The battery of a radio-controlled tractor is taken out from below for charging, by hand, and this cover carries it. Datum: rear end of the frame, on the centreline of its flat belly; x rearward, z up; mm.

- Battery opening: x -83 to -8, 38 wide. A lead space 28 wide continues to x = -107 and must be covered too.
- M3 threads in the belly at x = -113 and -4, for thumb screws with heads 2.5 high.
- Pack: 70 × 35 × 26, 125 g, on hook-and-loop tape 60 × 25 × 2 centred at x = -44.5.
- Frame parts begin 31 above the belly. The pack needs at least 2 free above it to swell.
- Belly 29 above the floor; 20 must stay clear under everything.
- The belly is 44 wide and starts at x = -119; another cover begins at x = 5.
- 30 a year, for dry floors.

Height decides this cover: the pack needs room to swell above, and the floor is close below. It is a plain PETG print, made on its outer face.

The plate is 3 mm thick, 121 mm long and 44 wide, so it closes both the battery opening and the lead space. With the thumb screws it reaches 5.5 mm below the belly and leaves 23.5 mm to the floor.

A pad 1.5 mm high enters the opening with 0.2 mm play on each side. It locates the cover while the screws are started, and its edge is chamfered to find the opening.

The tape lies in a 61 × 26 mm recess through the pad, down on the plate. The pack's top is then at 2 + 26 = 28 mm, with 3 mm free above it. On top of the pad, only 1.5 mm would be left. The two screw holes are 3.4 mm.

The model, in build123d:

```python
"""Battery hatch."""

from build123d import *

DOWN = (0, 0, -1)
ON_BASE = (Align.CENTER, Align.CENTER, Align.MIN)
UNDER_TOP = (Align.CENTER, Align.CENTER, Align.MAX)
M3_CLEAR = 3.4
PLAY = 0.2  # beside a printed piece that moves or is pushed in
LEAD_IN = 0.4
TUB_L = 86
TUB_W = 44
TUB_WALL = 3
TUB_BACK = 8
BASE_END = -119
BAY_X, BAY_W = (-TUB_L + TUB_WALL, -TUB_BACK), TUB_W - 2 * TUB_WALL
PLATE_T = 3
HATCH_X = (BASE_END, 2)
HATCH_SCREW_X = (-113, -4)
HATCH_PAD = 1.5
BATTERY_X, BATTERY_TAPE = -44.5, (60, 25, 2)  # the pack lies on the hatch, with room all round to swell


def aim(at, z, x=None):
    """A place whose z axis points along z."""
    return Plane(origin=at, z_dir=z, x_dir=x).location


def both(half):
    return (-half, half)


def block(x, y, z, mode=Mode.ADD):
    """A block between limits."""
    with Locations(tuple(sum(span) / 2 for span in (x, y, z))):
        Box(*(abs(b - a) for a, b in (x, y, z)), mode=mode)


def drill(places, d, depth, mouth=0):
    """Holes that go in against each place's z axis; mouth is the diameter of a 90 degree countersink."""
    with Locations(*places):
        Cylinder(d / 2, depth, align=UNDER_TOP, mode=Mode.SUBTRACT)
        if mouth:
            Cone(d / 2, mouth / 2, (mouth - d) / 2, align=UNDER_TOP, mode=Mode.SUBTRACT)


def bore(places, d, depth):
    """Holes with a lead-in."""
    drill(places, d, depth, d + 2 * LEAD_IN)


def end_edges(part, axis=Axis.Z, end=-1):
    return part.faces().sort_by(axis)[end].outer_wire().edges()


HATCH_SCREWS = [aim((x, 0, -PLATE_T), DOWN) for x in HATCH_SCREW_X]


def hatch(bay_x, bay_width, plate_x, plate_width):
    """A plate under the belly, with a pad that locates it in its opening."""
    with BuildPart() as cover:
        block((bay_x[0] + PLAY, bay_x[1] - PLAY), both(bay_width / 2 - PLAY), (0, HATCH_PAD))
        chamfer(end_edges(cover), LEAD_IN)
        with BuildSketch():
            with Locations((sum(plate_x) / 2, 0)):
                RectangleRounded(plate_x[1] - plate_x[0], plate_width, 4)
        extrude(amount=-PLATE_T)
        chamfer(end_edges(cover, end=0), LEAD_IN)
    return cover.part


with BuildPart() as cover:
    add(hatch(BAY_X, BAY_W, HATCH_X, TUB_W))
    with Locations((BATTERY_X, 0, 0)):
        Box(BATTERY_TAPE[0] + 1, BATTERY_TAPE[1] + 1, HATCH_PAD, align=ON_BASE, mode=Mode.SUBTRACT)
    bore(HATCH_SCREWS, M3_CLEAR, PLATE_T)

result = cover.part
```
